The robot's left arm is a hollow white shell in two halves; yours faces outward. Use x forward, s down the arm from the shoulder axis, and z outward along that axis.

The halves meet on a curve: z is 13 at s = 0, 47 at s = 52, 80 at s = 122 and 84 at s = 175. The inner half's edge runs from x −27 to 27 at s = 0, −37 to 6 at s = 85 and −34 to 34 at s = 175. It has screw holes at (x, s) = (0, 172) and (−3, 21), each in a seat 6.3 mm wide and 1.5 mm deep. Along its front and rear edges a rebate leaves room for a lip, from 1.1 mm under the skin inward and down to 2.25 mm past the seam.

The shoulder hub ends at z = 11, with 3.2 mm holes at (2.9, 2.1) and (−1.3, −3.3). Its hexagon, 17 mm across the flats, stands in a socket of the inner half and carries the arm. A touch sensor, 11 × 15 × 1.2 mm, must sit behind the skin at (−3, 155).

A child may pull the hand with 50 N. Make 2,000 a year.

The visible side should show no screws, so they all come from the inner half and the hub into blind bosses here. White ABS with a 2.5 mm wall suits a moulded shell that children handle. 50 N bends the arm at s = 52 with about 6 N m. Only two screws tie the halves, which can slide on each other along the seam, so each is taken to bend alone with 3 N m. With a section modulus of about 360 mm³ a half, that is about 8 MPa, a fifth of the 40 MPa that ABS bears.

All bosses point along z, the way the mould opens. Two stand 1.5 mm past the seam into the seats of the other half and locate it. The hub's screws are close together, so one oval boss takes both; it reaches down to z = 11.

A thin lip along the front and rear edges stands about 2 mm past the seam, hides the gap and keeps the halves in line. The inside of the hand has a flat land for the touch sensor, since the skin there is curved. A fine groove runs over the root.

CAD program (CadQuery, mm):

```python
"""Left arm outer."""

import math
import cadquery as cq

WALL = 2.5
SEAM = 0.25  # half the shadow gap between two shells
LIP = (1.25, 1.4, 2.4)
LIP_HIGH = 2.5
ARM = [(-27, -27, 27, -20, 6, 14), (0, -27, 27, -20, 13, 31), (20, -30, 22, -9, 25, 47), (34, -33, 16, 9, 35, 57), (52, -36, 11, 27, 47, 68),
       (85, -37, 6, 43, 67, 85), (122, -37, 16, 54, 80, 98), (152, -35, 29, 57, 85, 105), (175, -34, 34, 55, 84, 106), (210, -31, 35, 56, 78, 105)]
ARM_ROOT, ARM_TIP = 27, 36  # radii of its round ends
PALM_WELL, ROOT_WELL = (0, 172), (-3, 21)  # across and down the arm
ARM_GROOVE_R, ARM_GROOVE_ARC, ARM_GROOVE = 23, 120, (0.7, 0.5)  # the seam line over the top of each arm's root; its width and depth
HAND_PAD = (-3, 155)
TOUCH_PAD = (11, 15, 1.2)
TAPPING = {2.9: (5.5, 2.4, 2.3, 6), 3.5: (6.6, 2.9, 2.7, 7)}  # head, its height, pilot, boss
HUB_END = 11
HUB_SCREW = (3.4, -1)
ARM_BACK = -45
ARM_FORWARD = 150
ARM_MIDDLE = (ARM_BACK + ARM_FORWARD) / 2


def tan(degrees):
    return math.tan(math.radians(degrees))


def polar(radius, degrees):
    return radius * math.cos(math.radians(degrees)), radius * math.sin(math.radians(degrees))


def row_at(rows, x):
    """The row at x, on curves that pass through the given rows and never overshoot them."""
    steps = [b[0] - a[0] for a, b in zip(rows, rows[1:])]
    rates = [[(v - u) / h for u, v in zip(a, b)] for a, b, h in zip(rows, rows[1:], steps)]
    slopes = [rates[0], *([2 * p * q / (p + q) if p * q > 0 else 0 for p, q in zip(a, b)] for a, b in zip(rates, rates[1:])), rates[-1]]
    k = min(max(sum(r[0] <= x for r in rows) - 1, 0), len(steps) - 1)
    t, h = (x - rows[k][0]) / steps[k], steps[k]
    return [(1 + 2 * t) * (1 - t) ** 2 * a + t * (1 - t) ** 2 * h * p + t * t * (3 - 2 * t) * b + t * t * (t - 1) * h * q
            for a, b, p, q in zip(rows[k], rows[k + 1], slopes[k], slopes[k + 1])]


def quarter(half, high, full, lean=0.0, steps=8):
    """Points at even steps on a quarter outline from (half, 0) to (0, high). Its flank leans in by lean."""
    turns = [(1 - math.cos(k * math.pi / 120)) * math.pi / 4 for k in range(121)]
    rise = [math.sin(t) ** (2 / full) for t in turns]
    fine = [((half - min(lean * abs(high), half / 2) * r * (1 - r ** 4 / 5)) * max(math.cos(t), 0) ** (2 / full), high * r) for t, r in zip(turns, rise)]
    run = [0]
    for a, b in zip(fine, fine[1:]):
        run.append(run[-1] + math.dist(a, b))
    points = [fine[0]]
    for k in range(1, steps):
        s = run[-1] * k / steps
        i = sum(r <= s for r in run) - 1
        share = (s - run[i]) / (run[i + 1] - run[i])
        points.append(tuple(a + (b - a) * share for a, b in zip(fine[i], fine[i + 1])))
    return points + [(0, high)]


def skin(net, wall):
    """A smooth solid through rows of points, less a wall. The rows are arches closed by a line, stacked along y."""
    count, half, wires = len(net[0]), len(net) // 2, []

    def slope(line, k):
        if k == 0:
            return line[1] * 4 - line[0] * 3 - line[2]
        if k == len(line) - 1:
            return line[-1] * 3 - line[-2] * 4 + line[-3]
        return line[k + 1] - line[k - 1]

    def normal(i, j):
        return slope([row[j] for row in net], i).cross(slope(net[i], j)).normalized()

    middle = sum(net[half], cq.Vector()) * (1 / count)
    inward = wall * math.copysign(1, normal(half, count // 2).dot(middle - net[half][count // 2]))
    for i, row in enumerate(net):
        points = [p + normal(i, j) * inward for j, p in enumerate(row)]
        if i in (0, len(net) - 1):
            mean = sum(p.y for p in points) / count
            points = [cq.Vector(p.x, mean, p.z) for p in points]
        wires.append(cq.Wire.assembleEdges([cq.Edge.makeSpline(points, parameters=list(range(count))), cq.Edge.makeLine(points[-1], points[0])]))
    return cq.Workplane(obj=cq.Solid.makeLoft(wires))


def post(start, long, d, draft=0.6):
    """A drafted boss or pin that is d across at start."""
    return cq.Workplane(obj=cq.Solid.makeCone(d / 2, d / 2 + long * tan(draft), long, cq.Vector(*start), cq.Vector(0, 0, 1)))


def top(body, x, y):
    """The highest point of a body over (x, y)."""
    inside = cq.Edge.makeLine(cq.Vector(x, y, 0), cq.Vector(x, y, 200)).intersect(body.val())
    return max(v.Z for v in inside.Vertices())


HUB_SCREWS = [(way * HUB_SCREW[0], HUB_SCREW[1]) for way in (1, -1)]


def arm_stations():
    """Distances from the shoulder axis, closer together on the round ends, each with the share of its row that is left there."""
    first, last = ARM[0][0] + ARM_ROOT, ARM[-1][0] - ARM_TIP
    ends = [polar(1, a) for a in (10, 24, 40, 56, 73, 90)]
    return ([(first - ARM_ROOT * c, s) for c, s in ends] + [(first + (last - first) * k / 15, 1) for k in range(1, 15)] + [(last + ARM_TIP * c, s) for c, s in ends[::-1]])


def arm_beyond(gap=SEAM):
    """All that lies on the other side of the arm's curved seam, seen from the outer half."""
    stations = [ARM[0][0] - 3 + (ARM[-1][0] - ARM[0][0] + 6) * k / 24 for k in range(25)]
    line = [(s, row_at(ARM, s)[4] + gap) for s in stations]
    (y0, z0), (y1, z1) = line[0], line[-1]
    return (
        cq.Workplane("YZ", origin=(-80, 0, 0))
        .spline(line)
        .lineTo(y1 + 60, z1)
        .lineTo(y1 + 60, -200)
        .lineTo(y0 - 60, -200)
        .lineTo(y0 - 60, z0)
        .close()
        .extrude(160)
    )


def arm_skin(wall=0.0):
    """The outer half of the left arm, a little past its seam: x forward, y down the arm, z out along the shoulder axis."""
    net = []
    for s, share in arm_stations():
        _, rear, front, _, seam, outer = row_at(ARM, s)
        arch = quarter((front - rear) / 2 * share, (outer - seam) * share + 1.5, 2.1, tan(3), 5)
        net.append([cq.Vector((front + rear) / 2 + x, s, seam - 1.5 + z) for x, z in arch + [(-x, z) for x, z in arch[-2::-1]]])
    return skin(net, wall)


def arm_seam(s):
    """The height of the arm's seam at s."""
    return round(row_at(ARM, s)[4], 1)


ARM_WELLS = [(x, s, arm_seam(s)) for x, s in (PALM_WELL, ROOT_WELL)]
HUB_PLANE = cq.Plane(origin=(0, 0, HUB_END), xDir=(*polar(1, ARM_MIDDLE), 0), normal=(0, 0, 1))
ARM_HUB_SCREWS = [HUB_PLANE.toWorldCoords(s).toTuple() for s in HUB_SCREWS]


def arm_lips(near, far, high, trim):
    """Strips along the front and the rear of the arm's seam, from near to far under the skin."""
    rows, strips = [(row_at(ARM, s), share) for s, share in arm_stations()], []
    for way in (1, -1):
        edge = cq.Edge.makeSpline([cq.Vector((front + rear) / 2 + way * share * (front - rear) / 2, s, 0) for (s, rear, front, *_), share in rows])
        start = trim / edge.Length()
        spots = []
        for k in range(49):
            t = start + (1 - 2 * start) * k / 48
            spots.append((edge.positionAt(t), cq.Vector(0, 0, 1).cross(edge.tangentAt(t)) * way))
        a, b = ([point + inward * by for point, inward in spots] for by in (near, far))
        strips.append(
            cq.Workplane("XY", origin=(0, 0, -20))
            .spline(a)
            .lineTo(b[-1].x, b[-1].y)
            .spline(b[::-1])
            .close()
            .extrude(130)
            .intersect(arm_beyond(SEAM + 0.2))
            .cut(arm_beyond(SEAM - high))
        )
    return strips


def hand_land(inside):
    """The flat inside the back of the left hand that takes the touch pad; its z looks into the hand."""
    point = cq.Vector(*HAND_PAD, top(inside, *HAND_PAD))
    face = inside.val().facesIntersectedByLine((*HAND_PAD, 200), (0, 0, -1))[0]
    normal = face.normalAt(point).normalized()
    return cq.Plane(origin=point - normal * 0.9, xDir=cq.Vector(0, 1, 0).cross(normal), normal=normal * -1)


body, inside = arm_skin(), arm_skin(WALL)
_, _, hole, across_boss = TAPPING[2.9]

ends = [(x, s, z - 1.5) for x, s, z in ARM_WELLS]
pilots = [post((x, s, z - 0.5), min(top(body, x, s) - 3.5 - z, 22), hole + 0.1, -0.6) for x, s, z in ends + ARM_HUB_SCREWS]

# one boss for both hub screws
across_end = across_boss + 2 * 30 * tan(0.6)
twin = (
    cq.Workplane(HUB_PLANE)
    .center(0, HUB_SCREW[1])
    .slot2D(2 * HUB_SCREW[0] + across_boss, across_boss)
    .workplane(offset=30)
    .slot2D(2 * HUB_SCREW[0] + across_end, across_end)
    .loft()
)

land = (
    cq.Workplane(hand_land(inside))
    .rect(TOUCH_PAD[0] + 1, TOUCH_PAD[1] + 1)
    .workplane(offset=-2)
    .rect(TOUCH_PAD[0] + 3, TOUCH_PAD[1] + 3)
    .loft()
)

wide, deep = ARM_GROOVE
groove = (
    cq.Workplane("XZ")
    .polyline([
        (ARM_GROOVE_R - wide / 2 + 0.1, 8),
        (ARM_GROOVE_R + wide / 2 - 0.1, 8),
        (ARM_GROOVE_R + wide / 2 + 0.2, 28),
        (ARM_GROOVE_R - wide / 2 - 0.2, 28),
    ])
    .close()
    .revolve(ARM_GROOVE_ARC, (0, 0, 0), (0, 1, 0))
    .rotate((0, 0, 0), (0, 0, 1), -90 - ARM_GROOVE_ARC / 2)
    .cut(arm_skin(deep))
)

room = inside
for boss in [post(e, 40, across_boss) for e in ends] + [twin, land]:
    room = room.cut(boss)
for pilot in pilots:
    room = room.union(pilot)

spigots = [post(e, 5, across_boss).cut(bore) for e, bore in zip(ends, pilots)]
above = cq.Workplane("XY", origin=(0, 0, HUB_END + 9)).box(40, 40, 40, centered=(True, True, False))
spigots.append(twin.cut(above).cut(pilots[2]).cut(pilots[3]))
spigots += arm_lips(LIP[0], LIP[2], LIP_HIGH - 0.3, 6.4)

result = body.cut(groove).cut(room).cut(arm_beyond())
for spigot in spigots:
    result = result.union(spigot)
```
